A control cabinet, 810 mm long, 328 deep and 853 high, needs its upright walls; floor, lid and a screwed cover for one long side are separate. From the lower corner of the other long wall, X runs along, Y to the cover, Z up. That wall takes four 8.7 mm standoffs at X 55 and 745, Z 460 and 815, a 19 mm key switch at (778, 815) and cables at X 699 to 772, Z 6 to 70. The end at X 810 takes 22 mm controls at Y 180, Z 630 and at Y 120, 190 and 270, Z 764; the other end a 25 mm gland at Y 290, Z 70. The cover's M5 screws sit at X 18 and 792, Z 70, 430 and 790. A panel 720 mm wide must pass the open side. It carries about 30 kg of equipment, indoors. Five a year.

Three walls and the cover's seat come from one sheet with four bends, so only floor and lid need welding. At five a year, laser and brake are the cheapest way to a box with this many openings, and every hole is cut flat in the same setting. The holes for the controls, the key switch and the gland are 22.5, 19.3 and 25.5 mm wide. At 22, 19 and 25 mm their threads would have no play, and 0.08 mm of paint all round would make the holes 0.16 mm too tight. With the same paint, the wider holes keep at least 0.14 mm of play.

The long edges turn in by 34 mm at the open side. These lips stiffen the walls' free edges and give the cover a flat seat. Six M5 clinch nuts sit 18 mm from the outside, about the middle of the lip. Between the lips 742 mm stay open, so the 720 mm panel passes with 11 mm a side.

Two millimetres of DC01 carry the 30 kg and hold the clinch nuts and pressed standoffs. The cable opening has 8 mm corners, which spare the leads a sharp notch. On a bare edge of 2 mm steel, the motors' 230 V leads could chafe through. Before any lead goes in, the edge therefore gets a rubber grommet strip for 2 mm sheet, 260 mm long, notched on the outside where the cables' duct meets the wall. With 1.5 mm of rubber on each side, 70 by 61 mm stay clear for the leads.

The part in build123d (millimetres):

```python
"""Cabinet shell. The brief's datum lies at (290, 990, 270) here; the axes run the same way."""

import math
from functools import cache
from build123d import *

SHEET = 2
CLINCH = 6.4
BASE_X1 = 1100
BASE_Y1 = 1320
DECK = 270
DUCT_X = 985
DUCT_Y1 = 990
CABINET_X0, CABINET_X1, CABINET_Y0, CABINET_Y1, CABINET_TOP = 290, BASE_X1, DUCT_Y1, BASE_Y1 - SHEET, 1125
DOOR_SCREWS = [(x, z) for x in (CABINET_X0 + 18, CABINET_X1 - 18) for z in (340, 700, 1060)]
PANEL_SCREWS = [(x, z) for x in (CABINET_X0 + 55, CABINET_X1 - 65) for z in (730, 1085)]
LOCK_AT = (1068, 1085)
ISOLATOR_AT = (1170, 900)
INLET_AT = (1280, 340)
GLAND_D = 25
DESK_CONTROLS = [(y, 1034) for y in (1260, 1180, 1110)]  # stop, reset and keyboard socket
CUT = Mode.SUBTRACT
SIDE, END = Plane.XZ, Plane.YZ  # sketches in (x, z) rise toward -y, those in (y, z) toward +x


def sin(degrees):
    return math.sin(math.radians(degrees))


def tan(degrees):
    return math.tan(math.radians(degrees))


def outline(*points):
    """A face through (x, y); (x, y, r) is a rounded corner, and (x, y, "arc") lies on an arc between its neighbours."""
    spots, path = [Vector(*p[:2]) for p in points], []
    for k, p in enumerate(points):
        if len(p) < 3 or not p[2] or p[2] == "arc":
            path.append((spots[k], p[-1] == "arc"))
            continue
        back, on = (spots[k - 1] - spots[k]).normalized(), (spots[(k + 1) % len(spots)] - spots[k]).normalized()
        half = back.get_angle(on) / 2
        crown = spots[k] + (back + on).normalized() * (p[2] / sin(half) - p[2])
        path += [(spots[k] + back * (p[2] / tan(half)), False), (crown, True), (spots[k] + on * (p[2] / tan(half)), False)]
    edges = []
    for k, (spot, on_arc) in enumerate(path):
        after, next_on_arc = path[(k + 1) % len(path)]
        if on_arc:
            edges.append(Edge.make_three_point_arc(path[k - 1][0], spot, after))
        elif not next_on_arc and (after - spot).length > 1e-6:
            edges.append(Edge.make_line(spot, after))
    face = Face(Wire(edges))
    return face if face.normal_at().Z > 0 else -face


def rect(x0, x1, y0, y1, r=0):
    return outline((x0, y0, r), (x1, y0, r), (x1, y1, r), (x0, y1, r))


def disc(d, x=0, y=0):
    return Face(Wire.make_circle(d / 2, Plane((x, y, 0))))


def strip(points, t, r=None):
    """The section of a sheet that is bent along this middle line, with inside radius r."""
    r, spots, sides = r or t, [Vector(*p) for p in points], {1: [], -1: []}
    ways = [(b - a).normalized() for a, b in zip(spots, spots[1:])]
    for k, spot in enumerate(spots):
        a, b = ways[max(k - 1, 0)], ways[min(k, len(ways) - 1)]
        for s, side in sides.items():
            p = spot + Vector(-a.Y - b.Y, a.X + b.X) * (s * t / 2 / (1 + a.dot(b)))
            side.append((p.X, p.Y, 0 if k in (0, len(ways)) else r if s * a.cross(b).Z > 0 else r + t))
    return outline(*sides[-1], *sides[1][::-1])


def slab(faces, z0, z1, on=Plane.XY, mode=Mode.ADD):
    """Extrudes one face or several from z0 to z1 above a plane."""
    faces = faces if isinstance(faces, list) else [faces]
    extrude([on.offset(z0) * face for face in faces], z1 - z0, dir=on.z_dir, mode=mode)


def holes(points, d, z0, z1, on=Plane.XY):
    slab([disc(d, *p) for p in points], z0, z1, on, CUT)


STANDOFF_D = 8.7


@cache
def make_cabinet_shell():
    t = SHEET / 2
    x0, x1, y0, y1 = CABINET_X0 + t, CABINET_X1 - t, CABINET_Y0 + t, CABINET_Y1 - t
    with BuildPart() as part:
        slab(strip([(x0 + 33, y1), (x0, y1), (x0, y0), (x1, y0), (x1, y1), (x1 - 33, y1)], SHEET), DECK, CABINET_TOP - SHEET)
        holes(DOOR_SCREWS, CLINCH, -CABINET_Y1, SHEET - CABINET_Y1, SIDE)
        holes(PANEL_SCREWS, STANDOFF_D, -CABINET_Y0 - SHEET, -CABINET_Y0, SIDE)
        holes([LOCK_AT], 19.3, -CABINET_Y0 - SHEET, -CABINET_Y0, SIDE)  # this and the round holes below leave play for thread and paint
        slab(rect(DUCT_X + 4, 1062, DECK + 6, DECK + 70, 8), -CABINET_Y0 - SHEET, -CABINET_Y0, SIDE, CUT)  # its edge takes a rubber grommet strip, 260 long
        holes([ISOLATOR_AT, *DESK_CONTROLS], 22.5, CABINET_X1 - SHEET, CABINET_X1, END)
        holes([INLET_AT], GLAND_D + 0.5, CABINET_X0, CABINET_X0 + SHEET, END)
    return part.part


result = make_cabinet_shell()
```
